On the shaft of a pump that turns at 22,020 rpm, a laminated sensor target and a laminated bearing target must stay 6 mm apart. The piece between them sits on a steel shaft of Ø34.04 and must not work loose at up to 110 °C. Both targets are ground to Ø48 after everything is on the shaft. The bearing's field should not find an easy way across to the sensor's target. Quantity: 800 a year, two per pump.

A steel ring would do the spacing, but it would join the two targets magnetically at their rims. I turn this one from 316LN, which stays non-magnetic.

It is 6 mm long with a Ø34 bore, so it shrinks on 0.04 mm tight. That puts about 175 MPa of hoop stress at the bore. Together with the contact pressure it comes to about 210 MPa, right where 316LN may start to yield, so the bore may settle slightly. Stainless steel grows more than the shaft: 34 x 90 x 4e-6 = 0.012 mm at 110 °C, which leaves 0.028 of the fit. Speed matters little, since the rim moves at only 54 m/s.

The outside is Ø47. It lies 0.5 mm below the targets, so the grinding wheel can finish them without touching the collar.

CAD program (FreeCAD, mm):

```python
"""Short collar."""

import FreeCAD as App
import Part
from FreeCAD import Vector

TARGET_R = 24
SHAFT_R = 17
SHORT_GAP = 10
OVERHANG = 2

r0 = SHAFT_R
r1 = TARGET_R - 0.5
height = SHORT_GAP - 2 * OVERHANG

piece = Part.makeCylinder(r1, height).cut(Part.makeCylinder(r0, height))

result = piece
Part.show(result)
```
